- Insulates a 48 V, 50 A charging contact where it passes through a vehicle's steel side.
- Datum: outer face of the steel wall, which is 4 mm thick with a 25 mm hole.
- Outside the wall lies a plastic plate. Its hole for the contact is 20.3 mm across at most, on the same axis.
- The contact is copper. Its neck is 12.8 mm thick and ends in a shoulder 14 mm inside the datum. An M8 nut clamps a cable lug on that shoulder.
- The lug must press on copper only, or the joint loosens and heats.
- It goes on from inside, before the lug.
- Needed: 120 a year.

The length matters most. If the sleeve reached past the shoulder, the nut would squeeze plastic, which creeps, and the lug would lose its pressure on the copper. So it is 13.85 mm long and ends 0.15 mm short.

Its 24 mm outside passes the 25 mm hole and is wider than the 20.3 mm hole in the plate, so it can't slip out through it. The 13 mm bore slides over the neck with 0.2 mm of play. That leaves a wall of 5.5 mm between copper and steel.

Acetal insulates, takes up little water and cuts cleanly. The sleeve is turned, drilled and parted from rod, which needs no mould for 120 a year.

The model, in build123d:

```python
"""Contact sleeve."""

from functools import cache
from build123d import *

CHARGE_T = 6
CONTACT_SHOULDER = 20
INSULATOR_D = 24
INSULATOR_BORE = 13
INSULATOR_PLAY = 0.15  # the sleeve ends short of the contact's shoulder, so that no plastic lies in the lug's clamp
INSULATOR_L = CONTACT_SHOULDER - CHARGE_T - INSULATOR_PLAY
LOW = (Align.CENTER, Align.CENTER, Align.MIN)


@cache
def make_contact_sleeve():
    """Lines the hole in the steel wall, and ends just short of the cable lug, which the contact's shoulder holds 10 off the steel."""
    with BuildPart() as sleeve:
        Cylinder(INSULATOR_D / 2, INSULATOR_L, align=LOW)
        Hole(INSULATOR_BORE / 2)
    return sleeve.part


result = make_contact_sleeve()
```
